Design the lug that holds the top of a suspension strut on a field robot's leg. Two lugs, 20 mm apart, hang under a steel plate 70 mm long in the direction of travel, and a 10 mm shoulder screw passes through both and through the strut's 22 mm round eye. The screw's axis lies 15 mm below the plate. The strut leans 26° from upright and pushes with up to 9.1 kN at its stop, or pulls with 4.7 kN, shared by the pair. The place is open to mud and spray. Yearly need: 400.

Half the push is 4.55 kN on one lug. In 5 mm S355 plate the 10 mm screw bears on the hole with 4,550 / 50 = 91 MPa, so 5 mm will do.

The strut leans, so about 2 kN acts level, 15 mm below the weld. I make the lug a plain rectangle 44 mm wide; 30 Nm on that foot gives 19 MPa, and 13 mm of plate is left at each end for the weld. The lug reaches 16 mm past the eye's centre, which leaves 11 mm of metal under the hole against the pull. The two free corners are rounded by 3 mm.

The outline is laser-cut. The 10.1 mm eye is drilled only when both lugs stand on their plate, so that the pair lines up and the screw goes in without reaming.

The model, in CadQuery:

```python
"""Strut lug, drawn upside down: the origin is on the screw's axis, the edge welded to the plate is at z = -15, and the free end points up."""

import cadquery as cq

LUG_T = 5
LUG_RISE = 15
EYE_D = 10
EYE_HOLE = EYE_D + 0.1
STRUT_LUG = (44, 16)

lug = (
    cq.Workplane("XZ")
    .center(0, (STRUT_LUG[1] - LUG_RISE) / 2)
    .rect(STRUT_LUG[0], LUG_RISE + STRUT_LUG[1])
    .extrude(LUG_T / 2, both=True)
    .edges("|Y and >Z")
    .fillet(3)
)
eye = cq.Workplane("XZ").circle(EYE_HOLE / 2).extrude(LUG_T, both=True)

result = lug.cut(eye)
```
